Design the hub that joins an indicator's pointer to its arbor.

The pointer is blackened steel, 0.3 mm thick and 23.5 mm long, with a 2.1 mm hole in a 3.8 mm eye. Its back face is the datum. The arbor is hard stainless and ends in a 1:20 taper: 1.17 mm across at 0.5 mm behind the datum, 1.11 mm at its tip, 0.7 mm in front. Behind the pointer there is 1.3 mm to a dial; in front, the window is 1.9 mm from the datum.

The pointer must never slip on the hub. Hub and pointer go on together by thumb, with about 25 N and no tool, and pull off for service. The pointer whips round whenever the spindle is let go. 2,000 a year.

The hub must hold the pointer for good and the arbor only until service, so it needs a soft metal that can be riveted: brass C260, turned.

A 2.0 mm spigot passes through the pointer's hole. Its end is staked over behind into a bead 2.8 mm across and 0.3 mm high, wider than the hole by 0.35 mm a side. In front a 4.0 mm head, 0.4 mm thick, covers the eye and gives the thumb something to press on. At 1.0 mm overall, the hub stays clear of both dial and window.

The bore has the arbor's own 1:20 taper, made 0.001 mm smaller, so that it grips just as the head comes level with the arbor's tip. Such a slope holds itself by friction and lets go at a straight pull. A parallel press fit would need a tool, and would load the arbor's bearings.

CAD program (CadQuery, mm):

```python
"""Pointer hub."""

import cadquery as cq

PLAY = 0.03  # running fits, off the shaft
PIVOT_D = 1.2
HAND_T, HUB_SEAT, HUB_HEAD, HUB_BEAD, BEAD_D = 0.3, 2, 0.4, 0.3, 2.8  # hubs' seats and beads
TAPER, TAPER_L, TAPER_TIGHT = 1 / 20, 1.2, 0.001  # the hands are pushed on self-holding tapers by thumb, with about 25 N
POINTER_HUB_D = 4
TAPER_END_D = PIVOT_D - PLAY - TAPER * TAPER_L


def taper_root(hand_z):
    return hand_z + HAND_T + HUB_HEAD - TAPER_L


def hand_taper(hand_z, under=0):
    """The end of an arbor, and the bore of the hub that sits on it."""
    return cq.Workplane(
        obj=cq.Solid.makeCone(
            (PIVOT_D - PLAY - under) / 2,
            (TAPER_END_D - under) / 2,
            TAPER_L,
            pnt=cq.Vector(0, 0, taper_root(hand_z)),
        )
    )


head_d = POINTER_HUB_D

collet = (
    cq.Workplane("XY", origin=(0, 0, -HUB_BEAD))
    .circle(BEAD_D / 2)
    .extrude(HUB_BEAD)
    .faces(">Z")
    .workplane()
    .circle(HUB_SEAT / 2)
    .extrude(HAND_T)
    .faces(">Z")
    .workplane()
    .circle(head_d / 2)
    .extrude(HUB_HEAD)
    .cut(hand_taper(0, TAPER_TIGHT))
)

result = collet
```
